Design the small front wheel of a robotic lawn mower. It turns on a fixed stainless axle of 6 mm, which must lie 33 mm above the lawn, between two fork legs whose inner faces are 33.1 mm apart at the axle and 32.4 mm at the crown, 37 mm above it. It bears 26 N at rest and about 130 N in a drop, rolls at 0.35 m/s and is twisted on the spot whenever the mower turns. It gets no grease after assembly and lives in mud, sand and wet clippings. One goes into each mower, 20,000 a year.

The axle's height fixes the radius at 33 mm. The rest follows from soft ground and cheapness. I make the rim 30 mm wide, which leaves over 1 mm to each leg and spreads the load on wet soil. It is crowned by 2.4 mm, so it stands on its middle and twists easily without an edge digging in.

One piece of plain PA6 serves as tyre, wheel and bearing. It runs dry on steel: over the 15 mm of close bore, 130 N give 130 / (6 x 15) = 1.4 MPa, which nylon bears easily at this speed. The bore is 6.16 mm there and opens to 6.4 mm toward the ends. The hub is 32.2 mm long, so it, not the rim, meets the legs.

A web of 2.6 mm and six ribs on each side carry the rim. Both sides are alike, so two equal mould plates make it.

The part in build123d (millimetres):

```python
"""Castor wheel, drawn lying flat: the axle runs along z, and the origin is the wheel's middle."""

import math
from build123d import *

SIDES = (-1, 1)
SEAT_L = 7.5
CASTOR_R = 33
CASTOR_W = 30
FORK_IN = 16.5
AXLE_D = 6


def rib(x0, x1, y0, y1, z0, z1, draft=0.6):
    """A rib or pad with its root at z0, drafted toward z1."""
    lean = abs(z1 - z0) * math.tan(math.radians(draft))
    (x0, x1), (y0, y1) = sorted((x0, x1)), sorted((y0, y1))
    ends = [Wire.make_polygon([(x0 + k, y0 + k, z), (x1 - k, y0 + k, z), (x1 - k, y1 - k, z), (x0 + k, y1 - k, z)]) for z, k in ((z0, 0), (z1, lean))]
    return Solid.make_loft(ends, ruled=True) if draft else Solid.make_box(x1 - x0, y1 - y0, abs(z1 - z0), Plane((x0, y0, min(z0, z1))))


def polar(shape, count, start=0):
    return [Rot(Z=start + 360 * k / count) * shape for k in range(count)]


r, half, hub = CASTOR_R, CASTOR_W / 2, FORK_IN - 0.4
with BuildPart() as wheel:
    with BuildSketch(Plane.XZ):
        with BuildLine():
            crown = ThreePointArc((r - 2.4, -half), (r, 0), (r - 2.4, half))
            side = [(r - 4, half), (r - 4.2, 1.3), (6.6, 1.3), (6.2, hub), (AXLE_D / 2 + 0.2, hub), (AXLE_D / 2 + 0.08, SEAT_L)]
            Polyline(crown @ 1, *side, *((x, -z) for x, z in side[::-1]), crown @ 0)
        make_face()
    revolve(axis=Axis.Z)
    add([b for s in SIDES for b in polar(rib(6, r - 3.5, -1, 1, s, s * 12), 6)])

result = wheel.part
```
